A palletizing robot's swing ends against a rocking lever on its base. This part is the lever's pivot.

- The base has an upright blind seat, bored 50 mm and 62 mm deep. Heights below are from the seat's top face.
- The lever is 70 mm thick with a 50.5 mm bore. It lies on that face, must rock 32° each way, and must not climb off.
- The rotating table passes 85 mm above the face. The striker that pushes the lever hangs from it down to 34 mm, on a boss that comes down to 74 mm; both stay at least 49 mm from the post's axis.
- With the swing drive stalled against the stop, the lever pushes sideways with about 45 kN. The striker meets only its upper half, so the push centres 52 mm above the face.
- The post stays fixed in the base.
- Dusty, damp hall; 200 a year.

The load sets the strength at the seat's mouth. 45 kN at 52 mm bends the 50 mm section to 45,000 x 52 / 12,270 = 191 MPa, which tempered 42CrMo4 carries with a wide margin.

The post is turned and its vent flat milled; then it is hardened and tempered, and ground. Its shank is 50.06 mm, so it presses into the 50 mm seat over the full 62 mm and needs no screw. The same diameter runs on through the lever with 0.44 mm of play, so one grinding pass does both.

A collar 64 mm across and 6 mm thick keeps the lever down. Its underside is 71 mm above the seat face, which leaves the lever 1 mm to move. Its top is at 77 mm, 8 mm under the table. The striker's boss hangs lower than that, but stays 49 mm from the axis and so passes 17 mm outside the collar's 32 mm radius. A 0.8 mm lead-in at the lower end starts the press fit.

A plain shank would shut the air into the blind seat. Squeezed from 62 mm to the last 0.5 mm, that air pushes up with about 24 kN, and the post may stop short of its depth. A flat 0.5 mm deep and 10 mm wide therefore lets the air out. It runs along the whole shank, from the lower end to the collar. The post goes in with the flat on the side away from the table's axis. There the lever hardly presses and the sideways load hardly bends the post, so the 191 MPa stands.

The shank is bare steel, which would rust in the damp hall and bind the lever. The lever's bore is therefore greased before the post goes in, and again at each service through the gap under the collar. The flat ends in that gap and leads the grease down the bore.

CAD program (build123d, mm):

```python
"""Stop post."""

from math import radians, sin, tan
from build123d import *

LEAD_IN = 0.8
TIGHT = 0.03
AIR_PORT = 13.16  # G1/4 to ISO 228
PITCH = {3: 0.5, 4: 0.7, 5: 0.8, 6: 1, 8: 1.25, 10: 1.5, 12: 1.75, AIR_PORT: 1.34, 16: 2, 20: 2.5, 24: 2, 30: 2, 33: 2, 40: 1.5, 50: 1.5, 58: 2, 60: 2, 70: 2}
STOP_T = 70
STOP_PIN_D = 50
STOP_PIN_GRIP = 62
VENT_DEPTH = 0.5
SIDE = Location(Plane.XZ)


def up(z, at=(0, 0)):
    """A place on a face that looks along +z."""
    return Pos(*at, z)


def outline(corners):
    """A face through corners (x, y) or (x, y, radius)."""
    points, edges, ends = [Vector(*c[:2]) for c in corners], [], []
    for k, corner in enumerate(corners):
        p, r = points[k], corner[2] if len(corner) > 2 else 0
        a, b = (points[k - 1] - p).normalized(), (points[(k + 1) % len(points)] - p).normalized()
        half = radians(a.get_angle(b)) / 2
        ends.append((p + a * r / tan(half), p + (a + b).normalized() * (r / sin(half) - r), p + b * r / tan(half)) if r else (p, None, p))
    for k, (start, middle, end) in enumerate(ends):
        edges += [Edge.make_line(ends[k - 1][2], start)] + ([Edge.make_three_point_arc(start, middle, end)] if middle is not None else [])
    face = Face(Wire(edges))
    return face if face.normal_at().Z > 0 else outline(corners[::-1])


def oblong(x0, x1, y0, y1, r=0):
    return [(x0, y0, r), (x1, y0, r), (x1, y1, r), (x0, y1, r)]


def prism(corners, z0, z1):
    with BuildPart() as p:
        extrude(up(z0) * outline(corners), z1 - z0)
    return p.part


def turned(profile):
    """A solid of revolution about z through corners (radius, z)."""
    with BuildPart() as p:
        revolve(SIDE * outline(profile), Axis.Z)
    return p.part


def stepped(outside, inside=(), start=0):
    """A lathe profile from steps (diameter, up to z) outside and inside, with a lead-in on every outer corner."""
    def wall(steps, way):
        points, z0 = [], start
        for k, (d, z1) in enumerate(steps):
            before, after = (d and (not 0 <= j < len(steps) or way * (d - steps[j][0]) > 4 * LEAD_IN) for j in (k - 1, k + 1))
            points += [(d / 2 - way * LEAD_IN, z0), (d / 2, z0 + LEAD_IN)] if before else [(d / 2, z0)]
            points += [(d / 2, z1 - LEAD_IN), (d / 2 - way * LEAD_IN, z1)] if after else [(d / 2, z1)]
            z0 = z1
        return points
    return wall(outside, 1) + (wall(inside, -1)[::-1] if inside else [(0, outside[-1][1]), (0, start)])


def machine(cuts):
    """Takes the features out of the part that is being built."""
    faces, holes = [], []
    for kind, _, places, d, depth, more in cuts:
        r = d / 2
        if kind == "flat":
            tool = prism(oblong(-r, r, -more / 2, more / 2, 10), 0, depth)
        elif kind == "slot":
            tool = prism(oblong(-r, r, -more / 2, more / 2), -depth, 0)
        elif kind == "face":
            tool = turned(oblong(more / 2, r, 0, depth))
        elif kind == "bore":
            tool = turned([(0, -more), (r + LEAD_IN, -more), (r, -more - LEAD_IN), (r, -depth), (0, -depth)])
        elif kind == "tap" and more:
            core = r - PITCH[d] / 2
            tool = turned([(0, 0), (r, 0), (r, -depth), (core, -depth), (core, -depth - more), (0, -depth - more)])
        else:
            tool = turned(oblong(0, r, -depth, 0))
        (faces if kind in ("flat", "face") else holes).extend(place * tool for place in places)
    for tools in filter(None, (faces, holes)):
        add(tools, mode=Mode.SUBTRACT)


STOP_POST = stepped([(STOP_PIN_D + 2 * TIGHT, STOP_T + 1), (STOP_PIN_D + 14, STOP_T + 7)], start=-STOP_PIN_GRIP)
profile = STOP_POST
# A flat on the side away from the table's axis (+x) lets the air out of the blind seat; it runs from the lower end to the collar
cuts = [("flat", "vent", [up(-STOP_PIN_GRIP) * Location(Plane.YZ) * up(STOP_PIN_D / 2 + TIGHT - VENT_DEPTH)], 40, 1, 2 * (STOP_PIN_GRIP + STOP_T + 1))]

with BuildPart() as p:
    revolve(SIDE * outline(profile), Axis.Z)
    machine(cuts)

result = p.part
```
